Between measurements a pH electrode stands with its bulb in storage solution, in a narrow tube. This cap closes the tube round the electrode's shaft, which stays in place while the cap is on.

The tube's neck has an outside thread of 19 mm, pitch 1.5 mm, from 1 to 8 mm below its mouth. The rim is 1.7 mm wide. A silicone ring seals both rim and shaft: 19.4 mm outside, 11.4 mm bore, 2 mm thick, and 1.6 mm when the cap is tight. It has to stay in the cap when that is unscrewed, and must not be dragged out when the 12 mm shaft is pulled up through it.

The cap is turned by hand, perhaps with wet gloves; we estimate 250 N mm to open it, still to be tested. It meets salt solution and 70% ethanol. One goes in each set, so 3,000 a year.

The silicone ring does the sealing, and the cap's task is to press it and back it up. Its 2 mm top has a 12.4 mm opening, only 0.2 mm a side larger than the shaft. When the electrode is drawn out, the ring is pulled against that top and cannot follow through the hole. A 0.6 mm chamfer guides the tip in.

The bore is 19 mm, so the 19.4 mm ring, once pushed past the thread, stays behind it. The thread starts low enough to leave the ring its 1.6 mm. From tight, 0.4 / 1.5, or about a quarter of a turn, frees the seal.

I mould it in polypropylene, which bears salt and ethanol, on a core that unscrews from the thread. The middle is open, so the plastic enters at the lower rim.

The cap is 14 mm high without the low ring round its opening, and about 24 mm across where it is gripped. The estimated 250 N mm then takes about 250 / 12 = 21 N at the edge. The 20 flutes should help the grip. Their 3 mm radii are centred 2.5 mm outside the cap's own radius r, which makes them 0.4 to 0.5 mm deep and still leaves 1.9 mm of wall behind them. Centred at r + 2.8 they would be only 0.1 to 0.2 mm deep, too little for a wet glove.

The model, in CadQuery:

```python
"""Tube cap. The electrode is stored wet through an opening in its top."""

from math import radians, tan
import cadquery as cq

SEAT_HOLE = 12.4
MOUTH = 0.6
LID_WALL = 2
TUBE_THREAD_L = 8
TUBE_D = 19
TUBE_LID_H = 14
GLAND_SET = 1.6


def lean(height, angle):
    return height * tan(radians(angle))


def turned(points):
    """A solid of revolution about z through corners (r, z)."""
    return cq.Workplane("XZ").polyline(points).close().revolve(360, (0, 0, 0), (0, 1, 0))


def drafted(d, bottom, top, draft):
    """A round of diameter d at its bottom, which widens upward by the draft."""
    return turned([(0, bottom), (d / 2, bottom), (d / 2 + lean(top - bottom, draft), top), (0, top)])


def screw_cap(bore, height, threaded, shoulder, flutes):
    """z = 0 on its ceiling, behind the liner."""
    r, bottom = bore / 2 + LID_WALL + 0.6, LID_WALL - height
    cap = turned([(0, 0), (bore / 2, 0), (bore / 2, -threaded), (bore / 2 + 0.25, bottom), (r + 0.5, bottom), (r + 0.4, bottom + 2.5), (r, bottom + 3),
                  (r - 0.35, LID_WALL), (0, LID_WALL)])
    cap = cap.faces(">Z").edges().fillet(shoulder)
    flute = drafted(6, bottom + 3.5, 3, 1.2).val()
    return cap.cut(
        cq.Workplane("XY")
        .polarArray(r + 2.5, 0, 360, flutes)  # 0.4 to 0.5 deep, for a wet glove
        .eachpoint(lambda loc: flute.moved(loc))
    )


cap = screw_cap(TUBE_D, TUBE_LID_H, TUBE_THREAD_L + GLAND_SET, 2.5, 20)
cap = cap.union(drafted(16.4, LID_WALL, LID_WALL + 1, -15))
cap = cap.cut(turned([(0, 0), (SEAT_HOLE / 2, 0), (SEAT_HOLE / 2 + 0.05, LID_WALL + 1 - MOUTH), (SEAT_HOLE / 2 + MOUTH, LID_WALL + 1), (0, LID_WALL + 1)]))

result = cap
```
